We need the beam that ties the two side walls of a tracked slope mower together. The walls are 5 mm steel plates, upright and parallel, 760 mm apart between their inner faces. Two beams go in each machine, so 600 a year.

Take the beam's axis as datum. One of the two also carries an electrics cabinet on a bracket with two feet, 112 mm either side of the middle, on top. Under it hangs a resistor on two studs, 160 mm either side of the middle, which needs a flat at least 25 mm wide.

Worst load: across a 30-degree bank the ground pushes one wall sideways with 1,470 N, 325 mm below the axis. Assume one beam takes it all. The machine is hosed down daily and lives outdoors.

The sideways push bends the beam with 1,470 N × 0.325 m = 478 N m. The cabinet and resistor want flats above and below, so I choose square box section rather than round tube: 40 × 40 × 3 mm in S235. Even at the section through a drain hole it has about 4,150 mm³ of section modulus, which gives 115 N/mm² against a yield of 235.

It is sawn square to 760 mm, so its ends butt against the walls and set their distance in the welding jig. No end machining is needed.

Water will get into a closed tube that is hosed every day. A 6 mm hole in the underside, 20 mm from each end, lets it out whichever way the machine leans. The same beam serves both positions, and it is powder-coated once the chassis is welded.

The model, in OpenSCAD:

```openscad
// Cross tube. Its axis is z, with the middle of its length at the origin; +y points down in the machine.

$fn = 96;

SIDES = [-1, 1];
VENT_D = 6;
VENT_FROM_END = 20;
TRACK_Y = 447;
PLATE_T = 5;
PLATE_GAP = 124;
HALF_GAP = PLATE_GAP / 2;
FRAME_Y = TRACK_Y - HALF_GAP - PLATE_T;
CROSS_TUBE = 40;
CROSS_WALL = 3;
w = CROSS_TUBE;
h = CROSS_TUBE;
wall = CROSS_WALL;
length = 2 * FRAME_Y;

module rounded_rectangle(x, y, r) {
    offset(r = r)
        square([x - 2 * r, y - 2 * r], center = true);
}

difference() {
    linear_extrude(height = length, center = true)
        difference() {
            rounded_rectangle(w, h, 2 * wall);
            rounded_rectangle(w - 2 * wall, h - 2 * wall, wall);
        }
    for (s = SIDES)  // a drain under each end
        translate([0, 0, s * (length / 2 - VENT_FROM_END)])
            rotate([-90, 0, 0])
                cylinder(h = h, d = VENT_D);
}
```
